Between a robot's thigh and its knee we need one stiff part, which carries the knee drive below the drive that twists the leg.

Datum is the knee axis at the leg's middle. The upper drive's output face looks down, 81 mm above: six M3 on a 22 mm circle, and two 3 mm dowels on the same circle to left and right. A lead comes out of its centre, and the lead's grommet needs a 12 mm hole in our part. The knee drive is 68 in diameter, with its axis across the leg. Its mounting face is 28.5 to the left of the middle and has a 51 mm spigot, 2 high, and six M3 on a 60 circle.

A cover is screwed on with two M3, 57 up, 4 behind and 11 ahead of the axis, on a plane 25.5 to the left. From 45 to 60 up it leaves only 12 mm behind the leg's middle on that plane.

The knee gives 53 N m at its peak, the upper drive 25. Grease and dust, no water. 6,000 a year.

Two mounting faces stand square to each other, with 53 N m passing from one to the other. On the upper face that torque is a tilt: the worst M3 sees 53 / (3 × 0.011) = 1.6 kN. The flange there must be stiff, yet thin enough for short screws. I make the part of 42CrMo4, which is three times as stiff as aluminium, with a flange of 4.5 mm. The shape would waste most of a milled block, so it is investment-cast, and only faces, bores and holes are machined.

A ring 5 mm thick takes the knee drive on its 51 mm spigot. From ring to flange runs a channel: a deck about 5 mm thick, and two walls that stiffen it against bending and twist. The front wall deepens toward the flange. The channel stays within 10.5 mm behind the middle where the cover is narrow.

The deck steps down to the cover's plane and has its two M3 threads. All drive screws are countersunk, so no head stands out.

The part in CadQuery (millimetres):

```python
"""Knee bracket. The origin is the knee axis at the leg's middle; x is up, y forward, z to the left."""

import math
import cadquery as cq

LOWER_THIGH = 81
KNEE_SCREWS = [(57, -4), (57, 11)]
LEG_OUTPUT = 33  # a forked joint's output face from the limb's middle
LEG_CROWN, KNEE_PAD = 33.5, 25.5  # outer faces of the brackets, from the limb's middle
STOCK, CAST_DRAFT, FAR = 0.4, 2, 400

# the knee module, held by the ring
OD, SPIGOT, PROUD = 68, 51, 4.5
MOUNT_CIRCLE = 60
# the hip yaw output, under the flange
GRIP, OUTPUT_CIRCLE, PIN, CABLE_HOLE = 4.5, 22, 3, 12
SCREW_HOLE, SCREW_HEAD = 3.4, 6.72  # M3, countersunk


def slope(degrees):
    return math.tan(math.radians(degrees))


def cone(d, z0, z1, draft):
    """A drafted round: d across at z0, wider down toward z1 (narrower with a negative draft)."""
    height = z0 - z1
    return cq.Workplane(obj=cq.Solid.makeCone(d / 2, d / 2 + height * slope(draft), height, cq.Vector(0, 0, z0), cq.Vector(0, 0, -1)))


def outline(points, z):
    """A closed outline with rounded corners; a point's third number is its own radius."""
    face = cq.Face.makeFromWires(cq.Wire.makePolygon([cq.Vector(x, y, z) for x, y, _ in points], close=True))
    for x, y, radius in points:
        corner = min(face.Vertices(), key=lambda v: (v.Center() - cq.Vector(x, y, z)).Length)
        face = face.fillet2D(radius, [corner])
    return face.outerWire()


def wedge(points, z0, z1, r, draft):
    """A drafted prism: the counterclockwise outline at z0, narrower toward z1."""
    shift = abs(z1 - z0) * slope(draft)
    far = []
    for a, p, b in zip([points[-1], *points], points, [*points[1:], points[0]]):
        u = cq.Vector(p[0] - a[0], p[1] - a[1], 0).normalized()
        v = cq.Vector(b[0] - p[0], b[1] - p[1], 0).normalized()
        move = cq.Vector(-u.y - v.y, u.x + v.x, 0) * (shift / (1 + u.dot(v)))
        radius = max(r - math.copysign(shift, u.cross(v).z), 0.3)
        far.append((p[0] + move.x, p[1] + move.y, radius))
    near = [(x, y, r) for x, y in points]
    return cq.Workplane(obj=cq.Solid.makeLoft([outline(near, z0), outline(far, z1)], True))


def above_line(points):
    """All above a line of (x, z) points that runs on level at both ends."""
    corners = [(-FAR, points[0][1]), *points, (FAR, points[-1][1]), (FAR, FAR), (-FAR, FAR)]
    return cq.Workplane("XZ").polyline(corners).close().extrude(FAR, both=True)


def web(plan, crown, floor, r=1.0):
    """A drafted wall that hangs from a bracket's crown down to the underside of floor."""
    return wedge(plan, crown, -20, r, 1).intersect(floor)


# A channel from the hip yaw output down to the knee module.
end = LOWER_THIGH - 1
top = above_line([(33, LEG_CROWN), (36, LEG_CROWN - 2.5), (47, KNEE_PAD)])
deck = web(
    [(22, -8.6), (48, -9.2), (66, -11), (76, -14.6), (end, -14.6), (end, 15), (66, 19.3), (40, 19.3), (22, 24)],
    LEG_CROWN, above_line([(34, KNEE_PAD - 2), (44, KNEE_PAD - 5)]), 2)
walls = [
    web([(26, 13), (46, 14.6), (end, 14.6), (end, 17), (68, 19), (26, 19)],
        LEG_CROWN, above_line([(30, 16), (52, 8), (75, -1)])),
    web([(28, -8.5), (56, -9.8), (end, -14), (end, -8.4), (56, -5.8), (46, -2.5), (28, -2.5)],
        LEG_CROWN, above_line([(30, 14), (45, 13)])),
]

# The flange, square to the ring, with a drafted inner face
seat = LEG_OUTPUT - PROUD
r = OUTPUT_CIRCLE / 2 + SCREW_HEAD / 2 + 1
lean = slope(1)
inner = LOWER_THIGH - GRIP
section = (
    cq.Workplane("XZ")
    .polyline([(inner + (r + 1) * lean, -r - 1), (LOWER_THIGH + 1, -r - 1),
               (LOWER_THIGH + 1, LEG_CROWN + 1), (inner - (LEG_CROWN + 1) * lean, LEG_CROWN + 1)])
    .close()
    .extrude(FAR, both=True)
)
flange = (
    cq.Workplane("YZ", origin=(LOWER_THIGH - 12, 0, 0))
    .polyline([(-r - 1, LEG_CROWN), (-r, -r), (r, -r), (r + 1, LEG_CROWN)])
    .close()
    .extrude(12)
    .edges("|X and <Z")
    .fillet(r - 0.1)
    .intersect(section)
)

bracket = (
    cone(OD - 0.4, LEG_CROWN, seat - 2, -CAST_DRAFT)
    .union(flange)
    .union(deck)
    .union(walls[0])
    .union(walls[1])
    .cut(top)
    .cut(cone(OD + 1.2, seat - STOCK, -40, CAST_DRAFT))
)

# The module's seat and spigot bore
bracket = (
    bracket
    .cut(cq.Workplane("XY", origin=(0, 0, seat - 2)).circle((OD + 0.8) / 2).extrude(2))
    .cut(cq.Workplane("XY", origin=(0, 0, seat - 1)).circle(SPIGOT / 2).extrude(LEG_CROWN - seat + 1.5))
)

# Screws into the module, and the tapped holes of the knee pad
bracket = (
    bracket
    .copyWorkplane(cq.Workplane("XY", origin=(0, 0, LEG_CROWN)))
    .polarArray(MOUNT_CIRCLE / 2, 30, 360, 6)
    .cskHole(SCREW_HOLE, SCREW_HEAD, 90, LEG_CROWN - seat + 1)
    .copyWorkplane(cq.Workplane("XY", origin=(0, 0, KNEE_PAD)))
    .pushPoints(KNEE_SCREWS)
    .hole(3, 6.5)
)

# Two dowel holes, and the way for the cable
output_face = cq.Workplane("YZ", origin=(LOWER_THIGH, 0, 0))
bracket = (
    bracket
    .copyWorkplane(output_face)
    .pushPoints([(0, -OUTPUT_CIRCLE / 2), (0, OUTPUT_CIRCLE / 2)])
    .hole(PIN + 0.05, GRIP + 0.5)
    .copyWorkplane(output_face)
    .pushPoints([(0, 0)])
    .hole(CABLE_HOLE, GRIP + 0.5)
)

# Screws into the output; the sinks start 0.4 clear of the drafted face
inner_face = cq.Plane(origin=(inner - 0.4, 0, 0), xDir=(0, 1, 0), normal=(-1, 0, 0))
result = (
    bracket
    .copyWorkplane(cq.Workplane(inner_face))
    .polarArray(OUTPUT_CIRCLE / 2, 0, 360, 6)
    .cskHole(SCREW_HOLE, SCREW_HEAD + 0.8, 90, GRIP + 1.4)
)
```
